- Upright guide for a sliding pulley carriage on a cable trainer. Datum: the lower beam's top face and the rail's axis.
- The upper beam's underside is at 1,990.4 mm.
- Foot: two tabs 38.5 mm apart, front and back, with a 6 mm bolt at 24 mm.
- Carriage: square bore of 38.5 mm. Its 10 mm lock nose enters 6 mm from the front. Lowest setting at 268 mm, highest at 1,868 mm, steps of 75 mm or less.
- Bottom stop: an M6 screw in one side at 76.2 mm, in a rivet nut with a 9 mm body and 12 mm countersunk head.
- Top: an 80 × 20 mm pulley on a 10 mm axle at 1,973.4 mm. It turns in the plane of the rail's left and right, between 4.76 mm plates, 32 mm over both, that reach 44 mm from the axle to left, right and below. Tails 29.5 mm wide run on inside the rail to 80 mm below the axle. The plates are welded to the rail's front and back walls, and stand 10 mm into slots in the upper beam, which holds the rail's top.
- Loads: 350 N from the carriage in any direction; 495 N on the pulley.
- Sweat and wet cloths; 800 a year.

A sliding carriage would wear through any coat, so the rail is brushed 304 stainless: stock 38.1 mm square tube with a 3 mm wall, which leaves 0.4 mm of play in the carriage. Pulled at mid-height it carries about 172 N·m, or 50 MPa at a lock hole.

Twenty-six holes at 64 mm cover the 1,600 mm range. They are 12 mm wide, so the 10 mm nose has 1 mm all round to drop in. At 350 N the nose bears on the 3 mm wall with 12 MPa.

At the top the two side walls are milled away, down to 48 mm below the axle, so that the pulley and its plates can stand through the rail. The front and back walls stay and take the axle in 10.3 mm holes. The rail is 1,986.4 mm long, 2 mm clear of each beam, and stands on its foot bolt. Sawing, jig drilling and milling suffice.

The model, in OpenSCAD:

```openscad
// Rail.

$fn = 96;

M6_CLEAR = 6.6;
INSERT_D = 9;
INSERT_HEAD = 12;
HEIGHT = 2110;
TUBE_H = 50.8;
WALL = 3; // of the tube
FOOT_H = 18;
SILL = FOOT_H + TUBE_H;
LINTEL = HEIGHT - TUBE_H;
SLOT_R = 3.5; // corners of milled slots
PIN_HOLE = 10.3;
TOP_DROP = 17;
FOOT_RISE = 24;
RAIL = 38.1;
RAIL_R = 4;
RAIL_SHORT = 2;
RAIL_L = LINTEL - SILL - 2 * RAIL_SHORT;
NOTCH_BELOW = 48; // deep enough for its round corners to clear the pulley's plates where they stand out sideways
LEVELS = 26;
LEVEL_PITCH = 64;
FIRST_LEVEL = 1937;
LEVEL_HOLE = 12;
STOP_SCREW_Z = 145;
EPS = 0.1;

module rounded_rect(w, h, r) {
    offset(r = r)
        square([w - 2 * r, h - 2 * r], center = true);
}

module box_tube(w, h, r, length) {
    linear_extrude(height = length)
        difference() {
            rounded_rect(w, h, r);
            rounded_rect(w - 2 * WALL, h - 2 * WALL, r - WALL);
        }
}

module notch() {
    translate([0, 0, LINTEL - TOP_DROP - SILL])
        rotate([90, 0, 90])
            linear_extrude(height = 2 * RAIL, center = true)
                rounded_rect(RAIL - 2 * WALL, 2 * NOTCH_BELOW, SLOT_R);
}

// drilled from the front face towards the back
module front_hole(z, d, depth) {
    translate([0, -RAIL / 2 - EPS, z])
        rotate([-90, 0, 0])
            cylinder(h = depth + 2 * EPS, d = d);
}

// countersunk at 90 degrees, through one wall
module side_hole(z) {
    translate([-RAIL / 2, 0, z])
        rotate([0, 90, 0])
            translate([0, 0, -EPS]) {
                cylinder(h = WALL + 2 * EPS, d = INSERT_D);
                cylinder(h = (INSERT_HEAD - INSERT_D) / 2 + EPS, d1 = INSERT_HEAD + 2 * EPS, d2 = INSERT_D);
            }
}

difference() {
    translate([0, 0, RAIL_SHORT])
        box_tube(RAIL, RAIL, RAIL_R, RAIL_L);

    notch();

    for (k = [0 : LEVELS - 1])
        front_hole(FIRST_LEVEL - k * LEVEL_PITCH - SILL, LEVEL_HOLE, WALL);

    front_hole(FOOT_RISE, M6_CLEAR, RAIL);
    front_hole(LINTEL - TOP_DROP - SILL, PIN_HOLE, RAIL);
    side_hole(STOP_SCREW_Z - SILL);
}
```
